A control board in a micro servo lies right under metal, and something has to keep the two apart and set their distance at 0.2 mm. Use the board's centre as datum, x toward the lead.

The board is 19 x 9.5 mm with its corners cut by 2.9 mm. Above it, at x -5.8, stands the motor, 8 mm across, in an aluminium cradle whose lower end is level with the motor's and reaches to x -1.1. Two motor terminals pass through 0.9 mm holes in the board at x -5.8, y ±2.5 and are soldered there. From x -1 on, the board's top belongs to other parts. Foam under the board, from x -2.1 to 1.9, presses it upward. Toward the lead, the shoulders of three potentiometer legs at x 2.7 stop it at the same height. It gets warm, up to the heat of a stalled motor. Yearly quantity 30,000.

The distance is the thickness, so a film does both jobs: 0.2 mm PET, self-adhesive, die cut. It insulates, hardly creeps under the foam's light push, and sticks to the board before assembly, so nobody has to hold it in place.

The shape is a T. A bar from x -4.9 to -1.1 runs across the full 9.5 mm of the board and bears on the cradle on both sides of the motor. A tongue 3.2 mm wide runs from it between the two terminals to the board's end, so the board can't tip up under the motor. Bar and tongue both stay 0.45 mm from the terminal holes, clear of the solder. The bar ends where the cradle ends and leaves the rest of the board free.

All corners have a 0.5 mm radius, which is kinder to the cutting rule and peels less easily.

CAD program (CadQuery, mm):

```python
"""Insulating pad. Self-adhesive film on the board, which keeps it off motor and cradle and sets its height."""

import cadquery as cq

BOARD_L = 19
BOARD_W = 9.5
PAD_X, PAD_TONGUE_W, PAD_T, PAD_R = (-4.9, -1.1), 3.2, 0.2, 0.5
PAD_HALF = [(PAD_X[1], BOARD_W / 2), (PAD_X[0], BOARD_W / 2), (PAD_X[0], PAD_TONGUE_W / 2), (-BOARD_L / 2, PAD_TONGUE_W / 2)]
PAD_CORNERS = PAD_HALF + [(x, -y) for x, y in reversed(PAD_HALF)]

pad = (
    cq.Workplane("XY")
    .polyline(PAD_CORNERS)
    .close()
    .extrude(PAD_T)
    .edges("|Z")
    .fillet(PAD_R)
)

result = pad
```
